- The foot of a wood lathe's steady rest. It sits across two flat ways and carries a steel hoop that surrounds the work.
- Datum: the clamp bolt's axis, on the bed surface.
- Ways: gap of 40 to 80 mm, centred on the bolt.
- Hoop: welded on top by two level ends, cut to suit the height of this part. Each end starts 90 mm to the side of the bolt and runs outward. It reaches from 19 mm in front of the bolt to 13 mm behind.
- Clamp bolt: M8 from above with a 22 mm washer, at 15 N m (9.4 kN). It pulls a plate up under the ways.
- A 6 x 40 mm spring pin hangs down 15 mm behind the bolt and keeps that plate square.
- Two bars, 10 mm wide, lie underneath and slide sideways to meet the ways. Each is held by M5 screws from above, 23 mm in front of and behind the bolt.
- Damp workshop. 500 a year.

The bolt's pull over the widest gap decides the section. 9.4 kN over 80 mm gives 9.4 × 80 / 4 = 188 N m. In a plate 64 wide and 10 thick, less the bolt hole and pin seat, that is 230 MPa. S235 would have no margin, so I use S355, which also welds well.

The outline is laser-cut, 250 mm long, so 35 mm of each hoop end stands on it. The ends taper to 46 mm and still leave about 4 mm in front of the hoop, less at the rounded corners, and 10 behind for the weld.

Four slots, 5.5 wide and 26 between centres, let the bars reach gaps of 35.5 to 88.5 mm. They are machined, like the 9 mm bolt hole. The pin's seat is drilled 8 mm deep from below with a flat-bottomed drill, so the top stays closed; a 118° point would reach 1.8 mm deeper and could break through. The plate is powder coated together with the hoop.

The part in OpenSCAD (millimetres):

```openscad
// Base.

$fn = 96;

BASE_L = 250;
BASE_W = 64;
BASE_T = 10;
BASE_CORNER = 5;
BASE_STRAIGHT = 164;
BASE_END_W = 46;
BAR_SLOT_X = 26;   // middle
BAR_SLOT_L = 26;   // length between centres
BAR_SLOT_W = 5.5;  // width
BAR_SCREW_Y = 23;
BOLT_HOLE = 9;
KEY_PIN_D = 6;
KEY_PIN_Y = 15;
KEY_PIN_SEAT = 8;

eps = 0.01;

half = [
    [BASE_STRAIGHT / 2, -BASE_W / 2],
    [BASE_L / 2, -BASE_END_W / 2],
    [BASE_L / 2, BASE_END_W / 2],
    [BASE_STRAIGHT / 2, BASE_W / 2]
];

module slot(length, width) {
    hull()
        for (x = [-length / 2, length / 2])
            translate([x, 0])
                circle(d = width);
}

module base() {
    linear_extrude(BASE_T)
        difference() {
            offset(r = BASE_CORNER)
                offset(delta = -BASE_CORNER)
                    polygon(concat(half, [for (p = half) -p]));

            for (x = [-BAR_SLOT_X, BAR_SLOT_X], y = [-BAR_SCREW_Y, BAR_SCREW_Y])
                translate([x, y])
                    slot(BAR_SLOT_L, BAR_SLOT_W);

            circle(d = BOLT_HOLE);
        }
}

module key_pin_seat() {
    translate([0, KEY_PIN_Y, -eps])
        cylinder(d = KEY_PIN_D, h = KEY_PIN_SEAT + eps);
}

difference() {
    base();
    key_pin_seat();
}
```
